This lever turns a gripper's finger. Origin: its pivot pin; x outward, z toward the fingertip, y across.

- Pivot: 5 mm pin between plates at y ±5.2. Walls on them curve round it at radius 10.7; one stops the lever's lower edge, a line tangent to radius 7 at the pivot and 5.5 at the hinge.
- Worm wheel sector: bore radius 10.6. Up to radius 18.6 it fills y -1 to 5. Two 3 mm pins at radius 14.5, 148° and 182°, reamed with the wheel.
- Finger hinge: 5 mm pin at (32.4, -3.5). A second 5 mm pin on the finger rests at (23.4, 2) and must swing 22° clockwise about the hinge.
- A coil spring, 8.7 across, sits round the hinge from y -0.9 up; its leg needs a rest toward the pivot.
- Loads: 12.5 Nm drive, 510 N at the hinge, 460 N at the second pin.
- 8,000 a year.

At the hinge only y -5 to -1 is free beside the spring, so the pin bears on 4 mm: 510/(5 × 4) = 26 MPa while it turns. That asks for steel. The outline is complex but flat, and 8,000 a year pay for press tools, so it is pressed and sintered, then reamed and steam blackened.

It has two thicknesses. Lever and tail are 4 mm. The hub, 21 mm across, is the full 10 mm for a long pivot bearing, and runs out into a nose on which the spring's leg rests.

The tail overlaps the wheel, so together they are 10 mm thick. Two pressed pins carry the drive.

A curved slot, 5.1 mm wide, holds the second pin: one end is the finger's stop, the other ends its 22° fold. The holes for turning pins are 5.03 mm.

The model, in CadQuery:

```python
"""First knuckle, drawn where it stands in the gripper: its pivot pin lies at x 30.6, z 87.5 (KNUCKLE), not at the origin."""

import math
import cadquery as cq

DOWEL_FIT = 0.02
KNUCKLE = (30.6, 87.5)
ELBOW_PIN, LOCK_PIN, PIVOT_D = (63, 84), (54, 89.5), 5
BLADE_T = 10
KNUCKLE_HUB = 10.5
LAP = 4
TAIL_R = 18.5
TAIL_ANGLES = (134, 194)
WHEEL_PIN_R = 14.5
WHEEL_PIN_ANGLES = (148, 182)
FOLD = 22
STOP_PIN_PLAY = 0.05
FINGER_SPRING = dict(wire=1.5, r=3.6, pitch=1.55, coils=4, heading=200, legs=(14, 10.5), preload=28)  # 0.22 Nm on the stop, 0.39 Nm folded

RUNNING = PIVOT_D + 0.03


def polar(r, angle):
    return r * math.cos(math.radians(angle)), r * math.sin(math.radians(angle))


def about(centre, r, angle):
    return tuple(c + d for c, d in zip(centre, polar(r, angle)))


def side_plane(y):
    """Looks toward -y, with x and z as its axes."""
    return cq.Workplane("XZ", origin=(0, y, 0))


def hull(plane, circles):
    """The outline round circles (centre, radius) that are given anticlockwise."""
    tangents = []
    for (a, ra), (b, rb) in zip(circles, circles[1:] + circles[:1]):
        out = math.degrees(math.atan2(b[1] - a[1], b[0] - a[0]) - math.acos((ra - rb) / math.dist(a, b)))
        tangents.append((out, about(a, ra, out), about(b, rb, out)))
    outline = plane.moveTo(*tangents[-1][2])
    for (centre, r), (came, _, _), (goes, end, far) in zip(circles, tangents[-1:] + tangents[:-1], tangents):
        outline = outline.threePointArc(about(centre, r, came + (goes - came) % 360 / 2), end).lineTo(*far)
    return outline.close()


def lever_outline(plane):
    return hull(plane, [(KNUCKLE, 7), (ELBOW_PIN, 5.5), (LOCK_PIN, 5)])


def fan(plane, centre, inner, outer, start, end):
    """A piece of a ring about the centre, between two angles."""
    middle = (start + end) / 2
    return (
        plane.moveTo(*about(centre, outer, start))
        .threePointArc(about(centre, outer, middle), about(centre, outer, end))
        .lineTo(*about(centre, inner, end))
        .threePointArc(about(centre, inner, middle), about(centre, inner, start))
        .close()
    )


STOP_R, STOP_ANGLE = math.dist(ELBOW_PIN, LOCK_PIN), math.degrees(math.atan2(LOCK_PIN[1] - ELBOW_PIN[1], LOCK_PIN[0] - ELBOW_PIN[0]))


def stop_slot(plane):
    """The outer finger's second pin rests against one end, and reaches the other when the finger has folded."""
    short = math.degrees(STOP_PIN_PLAY / STOP_R)
    first, middle, last = (STOP_ANGLE - a for a in (FOLD - short, FOLD / 2, short))
    half = PIVOT_D / 2 + STOP_PIN_PLAY
    inner, outer = STOP_R - half, STOP_R + half
    return (
        plane.moveTo(*about(ELBOW_PIN, outer, first))
        .threePointArc(about(ELBOW_PIN, outer, middle), about(ELBOW_PIN, outer, last))
        .threePointArc(about(about(ELBOW_PIN, STOP_R, last), half, last + 90), about(ELBOW_PIN, inner, last))
        .threePointArc(about(ELBOW_PIN, inner, middle), about(ELBOW_PIN, inner, first))
        .threePointArc(about(about(ELBOW_PIN, STOP_R, first), half, first - 90), about(ELBOW_PIN, outer, first))
        .close()
    )


def spring_leg(way_out, side):
    """Where a leg of the finger spring leaves its coil, to the left (1) or right (-1) of the pin."""
    return about(ELBOW_PIN, FINGER_SPRING["r"], way_out + side * 90)


def knuckle_blade():
    """Lever, and the tail that carries the worm wheel."""
    y = -BLADE_T / 2
    fold_stop = about(ELBOW_PIN, STOP_R, STOP_ANGLE - FOLD)
    return (
        lever_outline(side_plane(y)).extrude(-LAP)
        .union(hull(side_plane(y), [(ELBOW_PIN, 5.5), (fold_stop, 5), (LOCK_PIN, 5)]).extrude(-LAP))
        .union(fan(side_plane(y), KNUCKLE, 5, TAIL_R, *TAIL_ANGLES).extrude(-LAP))
    )


def knuckle_boss():
    """Where the knuckle has its full thickness: the hub, and a nose for the spring's leg."""
    heading, leg = FINGER_SPRING["heading"], FINGER_SPRING["legs"][0]
    edge = about(spring_leg(heading, -1), FINGER_SPRING["wire"] / 2, heading - 90)
    nose, root = about(edge, leg - 3, heading), about(edge, leg + 2, heading)
    y, height = LAP - BLADE_T / 2, BLADE_T - LAP
    return (
        side_plane(y)
        .polyline([(KNUCKLE[0], 70), (root[0], 70), root, nose, (nose[0] - 3, nose[1] + 4), (nose[0] - 3, 110), (KNUCKLE[0], 110)])
        .close()
        .extrude(-height)
        .intersect(lever_outline(side_plane(y)).extrude(-height))
        .union(side_plane(-BLADE_T / 2).moveTo(*KNUCKLE).circle(KNUCKLE_HUB).extrude(-BLADE_T))
    )


def pin_holes(points, d):
    return side_plane(0).pushPoints(points).circle(d / 2).extrude(BLADE_T, both=True)


wheel_pins = [about(KNUCKLE, WHEEL_PIN_R, angle) for angle in WHEEL_PIN_ANGLES]

result = (
    knuckle_blade()
    .union(knuckle_boss())
    .cut(stop_slot(side_plane(0)).extrude(BLADE_T, both=True))
    .cut(pin_holes([KNUCKLE, ELBOW_PIN], RUNNING))
    .cut(pin_holes(wheel_pins, 3 - DOWEL_FIT))
)
```
